A vacuum motor of 0.9 kg stands upright in a plastic capsule and turns at 35,000 rpm. Its tail needs a support that keeps its hum out of the capsule. Measured from the motor's tail face, on its axis:
- The tail is a cylinder 24 mm in diameter and 12 mm long.
- The capsule has a round socket about it. Its bore is 30.2 mm at 3 mm below the tail face and 30.4 mm at its rim, 6 mm above that face.
- Across the socket runs a rib, 1.3 mm wide at its top, which lies 3 mm below the tail face. It carries the weight.
- On the motor's top lies a rubber ring, 4.6 mm thick in a room of 4 mm. The capsule's lid squeezes it and so pushes the motor down.
- Parcel drops: 50 g, so 440 N downward.
- The motor is lowered in by hand, without glue.
- 60,000 a year.

Hum is stopped only if the motor touches nothing hard, so the part is a cup of natural rubber that covers the tail's end and sides. It is pressed in a two-part mould.

Its floor is 3 mm thick and fills the height between tail and rib. The wall is about 3.5 mm thick in a gap of about 3.2 mm, because the bore is 23.4 mm for a 24 mm tail. The rubber is thus squeezed by some 0.3 mm all round and holds both parts without glue. The wall rises 8 mm along the tail, 2 mm past the socket's rim, so a tilted motor still meets rubber first.

The rib bears only under the 24 mm tail. At rest the motor's weight presses there with 9 N / (24 × 1.3 mm) = 0.3 MPa. The lid's push comes on top, and can sink the rib up to 0.6 mm into the 3 mm floor. In a drop the weight's share becomes about 14 MPa, and a test with the lid screwed on must show whether the rib cuts the floor.

The part in CadQuery (millimetres):

```python
"""Lower mount. The motor's tail face lies at z = 50, and the motor stands above it."""

import cadquery as cq

TURBINE_Z = (50, 150)

MOUNT_T = 3

z = TURBINE_Z[0]
result = (
    cq.Workplane("XZ")
    .polyline([(0, z - MOUNT_T), (15.1, z - MOUNT_T), (15.3, z + 8), (11.7, z + 8), (11.7, z), (0, z)])
    .close()
    .revolve(360, (0, 0, 0), (0, 1, 0))
)
```
